Design the front arm of a quadcopter for rental use. It carries one motor and is the part most often broken, so one shape must fit left and right; 4,000 a year plus spares.

Left side, in mm from the middle of the electronics stack, x outward, y aft:
- Motor axis at (180, −65.5). Four M3 screws on a 16 or 19 mm circle; the shaft end, up to 5 mm across, needs room.
- The root lies between two plates 6 mm apart, which support it to about 10 mm beyond the outer screw.
- Root screws, M3: (39.1, −38.1) and (10, −45).
- An M3 stack screw at (15.25, −15.25) stays in place when the arm is taken out sideways.
- The other arms' roots begin at x = 0 and y = 0, and should steady this one in a knock.
- Thrust is 25 N upward; the motor should rise no more than 4 mm.

A flat part without top or bottom serves both sides when turned over, so the arm is routed from 6 mm laminate that fills the gap between the plates.

It is 15 mm wide. At the outer screw hole the stress is 25 × 143.5 / (11.8 × 6² / 6) = 51 MPa, about half of what phenolic bears. Stiffness is the shortfall: 25 × 134³ / (3 × 7,000 × 270) = 10.6 mm of rise, against 4 mm allowed. Carbon sheet of 60 GPa, cut to the same outline, gives 1.2 mm from bending alone and is needed for flight.

The stack screw passes through an open slot, 3.4 mm wide, that runs along the arm, so the arm slides out that way. The root stops 0.02 mm short of both centre lines: neighbours butt before the screws' play is used up.

Four short slots at the motor take either screw circle, round a 6 mm relief for the shaft.

CAD program (build123d, mm):

```python
"""Front arm."""

import math
from build123d import *

ARM_T = 6
ARM_R = 1.5
M3_CLEAR = 3.2
FRONT_SPAN, REAR_SPAN, MOTOR_LINES = 360, 300, 235
FRONT_LINE = -65.5
FRONT = dict(motor=(FRONT_SPAN / 2, FRONT_LINE), sweep=-11, reach=143.5, horn=-1, way_out=-11)
REAR = dict(motor=(REAR_SPAN / 2, FRONT_LINE + MOTOR_LINES), sweep=46, reach=168.5, horn=1, way_out=0)
ARM_W = 15
PAD = [(-12.5, -ARM_W / 2), (-8, -11), (8.1, -11.3), (11.1, -8.2), (12, 1.4), (19.1, 7.7), (19.1, 10.1), (14.8, 12.5), (-8, 11), (-12.5, ARM_W / 2)]
MOTOR_CIRCLES = (16, 19)  # M3 motor patterns "16 x 16" and "19 x 19"
SHAFT_RELIEF = 6
ROOT_GAP = 0.02  # between a root and the centre lines: less than the screws' play, so that the roots butt in a knock
STACK_SLOT_W, STACK_SLOT_L, STACK_SLOT_LEAD = 3.4, 20, 1  # with its two screws out, an arm slides on and off the stack screw
WINDOW = [(5, -37), (10, -37.7), (16.5, -30.5), (10.5, -18.3), (5, -21.7)]
STACK = 30.5  # flight stack 30.5 x 30.5, M3
FRONT_POST = (10, -45)
REAR_POST = (10, 40)
WAIST = 19
BROW = [(2, -46.5), (5, -50), (13, -50)]
HIP = [(WAIST, 9), (26.3, 24.5)]
LOBE = [(4, -ARM_W / 2), (9.8, -1.8), (9.8, 1.8), (4, ARM_W / 2)]  # along and across the arm, from its outer screw
FRONT_CORNERS, REAR_CORNERS = (-17.5, -14), (-16.5, -11.5)  # where the arm's edges meet the body
SHOULDER = (WAIST, -10)
BLENDS = [(SHOULDER, 12), (BROW[1], 3), (BROW[2], 6)]  # corner and radius, in plates and front arms alike


def turned(point, degrees):
    c, s = math.cos(math.radians(degrees)), math.sin(math.radians(degrees))
    return (point[0] * c - point[1] * s, point[0] * s + point[1] * c)


def moved(point, by):
    return (point[0] + by[0], point[1] + by[1])


def on_arm(arm, along, across=0):
    """A place in the plan, measured from the arm's outer root screw."""
    return moved(turned((along - arm["reach"], across), arm["sweep"]), arm["motor"])


def in_arm(arm, point):
    """A place in the plan, in the arm's own coordinates."""
    return turned((point[0] - arm["motor"][0], point[1] - arm["motor"][1]), -arm["sweep"])


def shape(points, radius=0, on=Plane.XY, blends=()):
    """A polygon, its corners rounded, that faces along its plane's normal. blends: (corner, radius) of those that differ."""
    area = sum(a[0] * b[1] - b[0] * a[1] for a, b in zip(points, points[1:] + points[:1]))
    radii = {point: dict(blends).get(point, radius) for point in points}
    with BuildSketch(on) as sketch:
        Polygon(*(points if area > 0 else points[::-1]), align=None)
        for r in sorted(set(radii.values()) - {0}):
            fillet([v for v in sketch.vertices() if any(radii[p] == r and math.dist(p, (v.X, v.Y)) < 1e-6 for p in points)], r)
    return sketch.sketch


CROSS = [on_arm(FRONT, FRONT_CORNERS[0], -ARM_W / 2), *(on_arm(FRONT, *p) for p in LOBE), on_arm(FRONT, FRONT_CORNERS[1], ARM_W / 2), SHOULDER, *HIP,
         on_arm(REAR, REAR_CORNERS[0], -ARM_W / 2), *(on_arm(REAR, *p) for p in LOBE), on_arm(REAR, REAR_CORNERS[1], ARM_W / 2)]


def arm_holes(arm):
    return [in_arm(arm, p) for p in (on_arm(arm, 0), FRONT_POST if arm is FRONT else REAR_POST)]


def arm_blank(arm, before, after, windows):
    """An arm along its own x, the motor at the origin. before and after: the root's outline on each side of the pad."""
    pad = [(u, v * arm["horn"]) for u, v in PAD][:: arm["horn"]]
    screw = (STACK / 2, STACK / 2 * arm["horn"])
    slot, mouth = (moved(screw, turned((-length, 0), arm["way_out"])) for length in (STACK_SLOT_L / 2, STACK / 2))
    with BuildPart() as part:
        with BuildSketch() as outline:
            add(shape([in_arm(arm, p) for p in before] + pad + [in_arm(arm, p) for p in after], ARM_R, blends=[(in_arm(arm, p), r) for p, r in BLENDS]))
            SlotCenterPoint(in_arm(arm, slot), in_arm(arm, screw), STACK_SLOT_W, mode=Mode.SUBTRACT)
            fillet(outline.vertices().sort_by_distance(in_arm(arm, mouth))[:2], STACK_SLOT_LEAD)
            for window in windows:
                add(shape([in_arm(arm, p) for p in window], ARM_R), mode=Mode.SUBTRACT)
        extrude(amount=ARM_T)
        with BuildSketch():
            with PolarLocations(sum(MOTOR_CIRCLES) / 4, 4, 45):
                SlotCenterToCenter((MOTOR_CIRCLES[1] - MOTOR_CIRCLES[0]) / 2, M3_CLEAR)
            Circle(SHAFT_RELIEF / 2)
        extrude(amount=ARM_T, mode=Mode.SUBTRACT)
        with Locations(*arm_holes(arm)):
            Hole(M3_CLEAR / 2)
    return part.part


before = [(ROOT_GAP, -ROOT_GAP), (ROOT_GAP, BROW[0][1]), *BROW[1:], CROSS[0]]

result = arm_blank(FRONT, before, [on_arm(FRONT, FRONT_CORNERS[1], ARM_W / 2), SHOULDER, (WAIST, -ROOT_GAP)], [WINDOW])
```
